- Conductor between a cable terminal and a fixed contact in a switch pole: 125 A continuous, 690 V. The whole switch may lose 16 W.
- Six per switch, 120,000 a year.
- Lengths are from the pole's centre plane, along the bar.
- Contact tip: 10 mm wide, 7 mm long, centred at 11.5 mm, brazed on the front face.
- Moving plunger: 8 mm thick, centred on the datum; when on, it dips 2 mm below the bar's front face.
- Plastic base: a bed 15.15 mm wide, up to 37.7 mm. A 3.5 mm screw at 30.5 mm holds the bar down.
- Steel terminal cage: surrounds the bar from 37.8 to 56.8 mm, with an opening 15.7 mm wide. Its floor has a hole 4.2 mm across and 1.8 mm deep at 47.3 mm. The cage must not slip off during assembly.
- Clamp: an M12 screw at 22.6 Nm presses the cable onto the bar with 9.4 kN dry.

Copper strip, 15 x 3 mm, carries 125 / 45 = 2.8 A/mm². Beside the screw hole this rises to 125 / (11.3 x 3) = 3.7 A/mm², but only over a few millimetres. The full 49 mm length has about 19 µΩ, so a bar makes less than 0.3 W of the 16 W allowed.

At 120,000 a year the flat shape suits a progressive die, which pierces, half-shears and blanks it.

- **Inner end.** It starts at 7.5 mm, which supports the whole tip and leaves 3.5 mm to the plunger.
- **Width.** The bar fills its bed with 0.15 mm of play, so the bed's flanks help to resist the terminal's torque.
- **Peg.** A 4 mm peg, 1.5 mm high, is half-sheared from the underside at 47.3 mm. It drops into the cage's hole and keeps the cage captive without another piece.
- **Outer end.** At 56.5 mm it stays just inside the cage.

Silver plating after brazing keeps oxide from raising the resistance under the cable.

CAD program (build123d, mm):

```python
"""Fixed bar. Screwed to the base; a peg under its outer end keeps the cage captive."""

from build123d import *

BAR_W = 15
BAR_T = 3
BAR_R = 1.5
BAR_START = 7.5
BAR_END = 56.5
BAR_SCREW_Y = 30.5
BAR_HOLE = 3.7
BAR_PEG_D = 4
BAR_PEG_H = 1.5
TERMINAL_Y = 47.3
UP = (Align.CENTER, Align.CENTER, Align.MIN)
CUT = Mode.SUBTRACT


def span(x0, x1, y0, y1, radius=0, mode=Mode.ADD):
    """A rectangle between its edges."""
    with Locations(((x0 + x1) / 2, (y0 + y1) / 2)):
        if radius:
            RectangleRounded(x1 - x0, y1 - y0, radius, mode=mode)
        else:
            Rectangle(x1 - x0, y1 - y0, mode=mode)


def along_y(y0, y1, width, radius=0, mode=Mode.ADD):
    span(-width / 2, width / 2, y0, y1, radius, mode)


def half_shear(d, height, thickness):
    """A peg pushed out of a strip's upper face, which leaves a pit below."""
    Cylinder(d / 2, thickness + height, align=UP)
    Cylinder(d / 2, height, align=UP, mode=CUT)


with BuildPart() as bar:
    with BuildSketch():
        along_y(BAR_START, BAR_END, BAR_W, BAR_R)
        with Locations((0, BAR_SCREW_Y)):
            Circle(BAR_HOLE / 2, mode=CUT)
    extrude(amount=BAR_T)
    with Locations(Pos(0, TERMINAL_Y, BAR_T) * Rot(180, 0, 0)):
        half_shear(BAR_PEG_D, BAR_PEG_H, BAR_T)

result = bar.part
```
